- Body of a drone's elevator. A flat cover, 0.8 thick, closes its top.
- Datum: middle of the hinge line, which lies in the top surface; X aft, Y right, Z square to the top.
- Span: Y ±319, with a fixed rib 1 mm beyond each end.
- Section to continue: about 11 thick at the hinge, 2.2 at the trailing edge, X 40.
- Ahead: a web, rear face at X -0.5 at the top; its foot leans about 6.5° aft.
- Hinge: aramid tape, 0.2 thick, folded into the gap and bonded to the web and to the upper 5 mm of the elevator's front.
- Motion: ±20°.
- Control lever: a plate 1.5 thick, at Y 144. It leans as the web does: X 12 to 26 at the cover, about X 13 to 27 at the underside. It comes up from below and reaches the cover.
- Load: up to 1.0 N m about the hinge, all through that lever.
- The aircraft is at its mass limit, so every gram counts.
- Dry, sunny conditions. Quantity: 150 a year.

The aircraft has no mass to spare, so the elevator is hollow. I form a shallow tray from ABS sheet, 0.7 mm thick after drawing, and leave its top open for the flat cover. Together they make a closed box, which carries the lever's 1.0 N m along the span far better than an open section. A vacuum-forming tool this small is cheap enough for 150 a year. White paint shields the ABS from the sun, which would make it brittle.

The hinge lies at the top, so the lower front edge swings forward when the elevator goes down. I lean the front wall back by 36°. The web's lean takes 6.5° of that and the throw 20°, so about 9° are left and the wall stays clear of the web.

End walls and trailing edge lean by about 4.6°, so the tray leaves its tool. The rim stops 0.95 mm below the top surface: 0.8 for the cover and 0.15 for adhesive.

A slot 1.7 mm wide at Y 144 lets the lever through the underside, so that it can be bonded to tray and cover.

The model, in OpenSCAD:

```openscad
// Elevator.

$fn = 96;

TAIL_SIDE = [[0, 0], [1.5, 1.7], [7, 3.6], [18, 5.1], [32, 5.6], [48, 5.25], [62, 4.37], [74, 2.99], [86, 1.61], [100, 0]];
EDGE = 1.1;  // half the thickness of a trailing edge
STAB_LEAD = [[368, 1410], [365, 1368], [353, 1338], [325, 1321], [200, 1303], [40, 1280], [0, 1277]];
STAB_TRAIL = 1442;
HINGE_X = 1402;
HINGE_Y = 319;  // half the length of the hinge
HORN_Y = 144;
HINGE_GAP = 0.5;
FLAP_WALL = 0.7;
FLAP_RIM = 0.95;
FLAP_BEVEL = 36;
FLAP_DRAFT = 0.08;
HORN_TANG = [12, 26];
HORN_DROP = 11;
HORN = 1.5;

function tanh(x) = 1 - 2 / (exp(2 * x) + 1);

function mean_rate(a, b) = a * b > 0 ? 2 * a * b / (a + b) : 0;

// The table's value at a place, on a curve that never overshoots and that leaves the first row as a round end does.
function faired(table, at) =
    let (
        run = [for (row = table) sqrt(abs(row[0] - table[0][0]))],
        s = sqrt(max((at - table[0][0]) * sign(table[1][0] - table[0][0]), 0)),
        last = len(run) - 2,
        k = min(len([for (r = run) if (r <= s) r]), len(run) - 1) - 1,
        rates = [for (i = [0:last]) (table[i + 1][1] - table[i][1]) / (run[i + 1] - run[i])],
        step = run[k + 1] - run[k],
        t = (s - run[k]) / step,
        p = mean_rate(rates[max(k - 1, 0)], rates[k]),
        q = mean_rate(rates[k], rates[min(k + 1, last)])
    )
    pow(1 - t, 2) * ((1 + 2 * t) * table[k][1] + t * step * p)
        + t * t * ((3 - 2 * t) * table[k + 1][1] + (t - 1) * step * q);

// Height of the stabilizer's top; its bottom mirrors it.
function skin_z(x, y) =
    let (
        lead = faired(STAB_LEAD, abs(y)),
        chord = STAB_TRAIL - lead,
        u = max(x - lead, 0) / chord
    )
    faired(TAIL_SIDE, 100 * u) * chord / 100 + EDGE * tanh(5 * sqrt(u));

// The hinge lies in the top skin.
hinge_z = skin_z(HINGE_X, HINGE_Y);
flap_run = STAB_TRAIL - HINGE_X;
flap_length = norm([flap_run, hinge_z - EDGE]);
tilt = atan2(hinge_z - EDGE, flap_run);

// From the hinge into the flap's axes, with z square to the flap's top.
function flap_local(x, z) = [x * cos(tilt) - z * sin(tilt), x * sin(tilt) + z * cos(tilt)];

below_hinge = flap_local(0, -2 * hinge_z);
below_edge = flap_local(flap_run, -skin_z(STAB_TRAIL, HINGE_Y) - hinge_z);
below_slope = (below_edge[1] - below_hinge[1]) / (below_edge[0] - below_hinge[0]);

function front_x(z) = HINGE_GAP - tan(FLAP_BEVEL) * (z + FLAP_RIM);
function aft_x(z) = flap_length + FLAP_DRAFT * z;

// Where the bottom skin meets a wall that stands at x = foot + lean * z.
function bottom_z(foot, lean) =
    (below_hinge[1] + below_slope * (foot - below_hinge[0])) / (1 - below_slope * lean);

front_bottom = bottom_z(front_x(0), -tan(FLAP_BEVEL));
aft_bottom = bottom_z(aft_x(0), FLAP_DRAFT);

// The wedge under a flap's top skin, in the flap's axes; its front is bevelled to clear the web.
module flap_body(inset = 0, rim = -FLAP_RIM) {
    intersection() {
        rotate([90, 0, 0])
            linear_extrude(800, center = true)
                offset(delta = -inset)
                    polygon([
                        [front_x(rim), rim],
                        [front_x(front_bottom), front_bottom],
                        [aft_x(aft_bottom), aft_bottom],
                        [aft_x(rim), rim]
                    ]);

        // drafted ends
        rotate([90, 0, 90])
            linear_extrude(200, center = true)
                offset(delta = -inset)
                    polygon([
                        for (p = [[-1, -30], [1, -30], [1, 30], [-1, 30]])
                            [p[0] * (HINGE_Y + FLAP_DRAFT * p[1]), p[1]]
                    ]);
    }
}

// In the flap's axes.
module horn_slot() {
    ends = [for (x = HORN_TANG) flap_local(x, -HORN_DROP)[0]];
    hull()
        for (x = [ends[0] - 0.5, ends[1] + 0.5])
            translate([x, HORN_Y])
                circle(d = HORN + 0.2);
}

difference() {
    flap_body();
    flap_body(FLAP_WALL, 2);
    linear_extrude(300, center = true)
        horn_slot();
}
```
